- Holds the wiping seal round one moving finger carrier of a gripper. 900 a year.
- Datum: the housing's arm face; distances outward from it, centred on the carrier's axis.
- Arm face: 44 wide, from 20 below the axis to 21 above; a round recess 34.6 across and 4 deep; four M4 threads on 35 wide × 31 high.
- Carrier: ground steel, 31.95 across. Its back edge moves from −3.5 to +4.6, its front face from 11.5 to 19.6. The finger on that face may be wider than the carrier. Under load the carrier tilts slightly and must not touch metal here.
- Seals from stock: X-ring 31.42 × 2.62 on the carrier; O-ring 35 × 1 toward the housing.
- Coolant and abrasive dust outside, up to 0.5 bar of air inside.

The finger comes within 11.5 mm of the arm face, so the cover is 10.5 mm thick and leaves 1 mm. It is milled from 6061-T6 and hard anodised against abrasive dust. Spigot, bore and both seal grooves are cut in one set-up, which keeps the X-ring concentric with the housing's recess.

The spigot, 34.5 mm across and 2 mm long, centres the cover. The 32.6 mm bore leaves 0.3 mm round the carrier for its tilt.

The X-ring groove starts 5.8 mm out. With the carrier fully open its back edge is at 4.6 mm, so the seal never runs off. A groove diameter of 36.4 mm squeezes the 2.62 mm section to 2.23 mm, about 15%. Round the spigot a groove 0.75 mm deep squeezes the O-ring by a quarter.

The screw heads are sunk 4.2 mm, out of the finger's way.

The part in CadQuery (millimetres):

```python
"""Seal cover. Its back lies on z = 0, the carrier's axis is z, and y is up."""

import cadquery as cq

EDGE = 0.3  # broken edges and lead-ins
CLEAR = {3: 3.4, 4: 4.5, 6: 6.6, 8: 8.5}
ARM_Z = 18.5
TOP_Z = 59.5
JAW_Z = 38.5
ARM_W = 44
FACE_RING_DEPTH = 0.75  # for all cords of 1 mm
ADAPTER_ROOM_D = 34.6
COVER_T = 10.5
COVER_CORNER, COVER_EDGE = 2, 0.15
COVER_BORE_D = 32.6  # clears the carrier when a finger tilts it
SPIGOT_D, SPIGOT_L = ADAPTER_ROOM_D - 0.1, 2  # with room for two hard coats
COVER_HOLES = (35, 31)
COVER_M = 4
COVER_HEAD_D, COVER_HEAD_DEPTH = 8, 4.2
LIP_GROOVE_D, LIP_GROOVE_W, LIP_GROOVE_Z = 36.4, 3.2, 5.8  # from the cover's back
COVER_GROOVE_W = 1.5  # round the spigot

spigot = cq.Workplane("XY").circle(SPIGOT_D / 2).extrude(-SPIGOT_L)
lip_groove = cq.Workplane("XY").workplane(offset=LIP_GROOVE_Z).circle(LIP_GROOVE_D / 2).extrude(LIP_GROOVE_W)
face_groove = (
    cq.Workplane("XY")
    .circle(SPIGOT_D / 2 + COVER_GROOVE_W)
    .circle(SPIGOT_D / 2)
    .extrude(FACE_RING_DEPTH)
)

cover = (
    cq.Workplane("XY", origin=(0, (TOP_Z + ARM_Z) / 2 - JAW_Z, 0))
    .rect(ARM_W, TOP_Z - ARM_Z)
    .extrude(COVER_T)
    .edges("|Z")
    .chamfer(COVER_CORNER)
    .faces("|Z")
    .edges()
    .chamfer(COVER_EDGE)
    .union(spigot)
    .faces("<Z")
    .workplane(origin=(0, 0, 0))
    .hole(COVER_BORE_D)
    .faces("<Z")
    .edges()
    .chamfer(EDGE)
    .cut(lip_groove)
    .cut(face_groove)
    .faces(">Z")
    .workplane(origin=(0, 0, 0))
    .rarray(*COVER_HOLES, 2, 2)
    .cboreHole(CLEAR[COVER_M], COVER_HEAD_D, COVER_HEAD_DEPTH)
)

result = cover
```
